Pivot pin for the hand lever of a vehicle tailgate latch, fitted once and never removed.

- Datum: the outer face of the first of two steel cheeks. The second cheek's outer face is 30.7 mm away, and each cheek is 2.28 mm thick.
- The lever's two walls turn on the pin between the cheeks. All four holes are 6.4 mm before coating, about 6.26 mm after.
- The pin must hold itself in at both ends, yet not squeeze the cheeks onto the lever, which has under 1 mm of side play.
- A wire link swings past 5.1 mm outside each cheek.
- Worst load: 3.8 kN across the pin, shared by the two cheeks, when someone forces the open lever against its stop. The latch's normal pull is 500 N.
- Exposed to mud, water and salt.
- 40,000 needed a year.

A bolt and nut would be two pieces and could be overtightened, so the pin is a semi-tubular rivet. It is cold headed from C10C, which is soft enough to roll over, and zinc plated.

The 6 mm shank leaves about 0.26 mm of play in the coated holes. In double shear the worst load gives 3,800 / 56.5 mm² = 67 MPa.

The bore is 4.4 mm across and, in the finished rivet, ends 2 mm below the second cheek's outer face. That is still inside the 2.28 mm cheek, so both shear planes are solid metal.

The oval head is 11 mm across and 1.8 mm high. The rolled end is 10 mm across and 1.1 mm high. Both stay well clear of the link.

The shank has no shoulder to stop the cheeks closing in. The rolling stroke must therefore be limited, and each latch checked for free swing.

The part in FreeCAD (millimetres):

```python
"""Rivet. `tail`: the length of tube that stands out before it is rolled over."""

import math

import FreeCAD as App
import Part
from FreeCAD import Vector

BASE_W = 30.7
RIVET_D, RIVET_BORE, BORE_DEPTH = 6, 4.4, 2
HEAD_D, HEAD_H, HEAD_RIM, HEAD_R = 11, 1.8, 0.6, 0.3  # oval head
CLINCH_D, CLINCH_H = 10, 1.1

tail = 0

shank, bore, floor = RIVET_D / 2, RIVET_BORE / 2, BASE_W - BORE_DEPTH

# the crown is an arc centred on the axis
rise = HEAD_H - HEAD_RIM
crown_r = ((HEAD_D / 2) ** 2 + rise**2) / (2 * rise)
half = math.asin(HEAD_D / 2 / crown_r) / 2
crown_mid = Vector(crown_r * math.sin(half), 0, -HEAD_H + crown_r * (1 - math.cos(half)))


def arc(start, mid, end):
    return Part.Arc(start, mid, end).toShape()


def lines(*points):
    return Part.makePolygon(list(points)).Edges


crown_top = Vector(0, 0, -HEAD_H)
rim = Vector(HEAD_D / 2, 0, -HEAD_RIM)
neck_start = Vector(shank + HEAD_R, 0, 0)
neck_mid = Vector(
    shank + HEAD_R * (1 - math.sqrt(0.5)), 0, HEAD_R * (1 - math.sqrt(0.5))
)
neck_end = Vector(shank, 0, HEAD_R)
shank_end = Vector(shank, 0, BASE_W + tail)
bore_end = Vector(bore, 0, BASE_W + tail)

section = [arc(crown_top, crown_mid, rim)]
section += lines(rim, Vector(HEAD_D / 2, 0, 0), neck_start)
section.append(arc(neck_start, neck_mid, neck_end))
if tail:
    section += lines(neck_end, shank_end, bore_end)
else:
    clinch_rim = Vector(CLINCH_D / 2, 0, BASE_W)
    clinch_mid = Vector((bore + CLINCH_D / 2) / 2, 0, BASE_W + CLINCH_H)
    section += lines(neck_end, shank_end, clinch_rim)
    section.append(arc(clinch_rim, clinch_mid, bore_end))
section += lines(bore_end, Vector(bore, 0, floor), Vector(0, 0, floor), crown_top)

result = Part.Face(Part.Wire(section)).revolve(Vector(0, 0, 0), Vector(0, 0, 1), 360)
Part.show(result)
```
